Between a robot's chest and head, the neck's inner works must be covered while the neck turns ±90° and the head's underside tilts ±20° sideways. Heights count from the output face of the turning actuator, on its axis. Below is a fixed ring, 93 mm across, whose top lies at 64.5 mm. The cover turns with an upright metal spar, whose front face is 20 mm ahead of the axis and has M3 threads at 72 and 81 mm. The tilt axis runs fore and aft at 110 mm, through an actuator 40 mm across and 32 mm long. The head's underside has an opening 107 mm wide and 97 mm deep, whose edge lies at about 108 mm at the sides and 103 mm at front and back, and tilts with the head. Indoor use; 50 a year.

To the eye, fixed ring and turning sleeve should be one neck, so the sleeve has the ring's 93 mm diameter and starts 0.5 mm above it.

Its wall is 1.6 mm and runs straight up to about 100 mm. From there it rounds inward to 79 mm across at a height of 116 mm. The head's underside tilts about the axis at 110 mm and comes down on one side, and the rounded top keeps the sleeve inside the opening. At 20° the opening's edge comes to about 49.5 mm from the axis at the side, and to 47.9 mm between the side and front or back. The sleeve's radius is 46.5 mm, which leaves 1.4 mm.

The sleeve alone wouldn't cover the works at full tilt: on the side that rises, the opening's edge goes up to about 126 mm, 10 mm above the sleeve's rim, and a gap of 15 mm opens. A ring of dark elastic fabric, at most 0.5 mm thick, closes it. It is bonded over the rim and inside the opening's edge, with 15 mm free between them. On the side that comes down it is drawn out to about 28 mm, so the fabric must stretch to twice its length; it also takes 0.5 mm of the 1.4 mm there and leaves 0.9 mm. Towards front and back of the rising side the gap is only 11 mm, and the fabric creases a little. The ring is bonded into the opening first, then to the rim while the sleeve still hangs 30 mm below its place. This is done before the neck is set into the fixed ring, which would be in the sleeve's way. Taking the sleeve off later costs a new ring.

A block 10 mm wide joins the front wall to the spar. Two M3 screws go in from the front, down 6.4 mm wells, and clamp a 3 mm floor. One point of support is enough for a cover that carries only the light pull of the fabric. Sintering in PA12 gives the turned-in rim and the inner block without a split mould.

The model, in CadQuery:

```python
"""Neck sleeve. Drawn on the yaw actuator's output, like the spar that it is screwed to."""

import cadquery as cq

NECK_Z = 1180
CLEAR = {2: 2.4, 3: 3.4, 4: 4.5, 5: 5.5, 6: 6.6}
SERVO_L = 32
SMALL_CHEEK = 4
SPAR = 110
NECK_D = 93
NECK_SEAM = 1135
SLEEVE_SCREWS = (72, 81)
WALL = 1.6


def screw_wells(body, points, y, floor=3):
    """Holes for M3 screws that are driven from outside, down tubes that end at the points."""
    holes = cq.Workplane("XZ", origin=(0, y, 0)).pushPoints(points).circle(CLEAR[3] / 2).extrude(floor)
    tubes = cq.Workplane("XZ", origin=(0, y - floor, 0)).pushPoints(points).circle(6.4 / 2).extrude(130)
    return body.cut(holes).cut(tubes)


low, high = NECK_SEAM - NECK_Z + SPAR, SPAR
seat_y = -SERVO_L / 2 - SMALL_CHEEK
outer, inner = NECK_D / 2, NECK_D / 2 - WALL

section = (
    cq.Sketch()
    .polygon([
        (outer, low),
        (outer, high - 6),
        (outer - 7, high + 6),
        (outer - 8.5, high + 4.7),
        (inner, high - 6.5),
        (inner, low),
        (outer, low),
    ])
    .vertices(cq.selectors.NearestToPointSelector((outer, high - 6, 0)))
    .fillet(14)
    .reset()
    .vertices(cq.selectors.NearestToPointSelector((inner, high - 6.5, 0)))
    .fillet(12)
    .reset()
)
sleeve = cq.Workplane("XZ").placeSketch(section).revolve(360, (0, 0, 0), (0, 1, 0))  # the fabric ring is bonded over the rim

block_y = 1 - NECK_D / 2
block_z = SLEEVE_SCREWS[0] - 5
block = cq.Workplane("XY", origin=(-5, block_y, block_z)).box(
    10, seat_y - block_y, SLEEVE_SCREWS[1] + 5 - block_z, centered=False
)
sleeve = sleeve.union(block)
sleeve = screw_wells(sleeve, [(0, z) for z in SLEEVE_SCREWS], seat_y)

result = sleeve
```
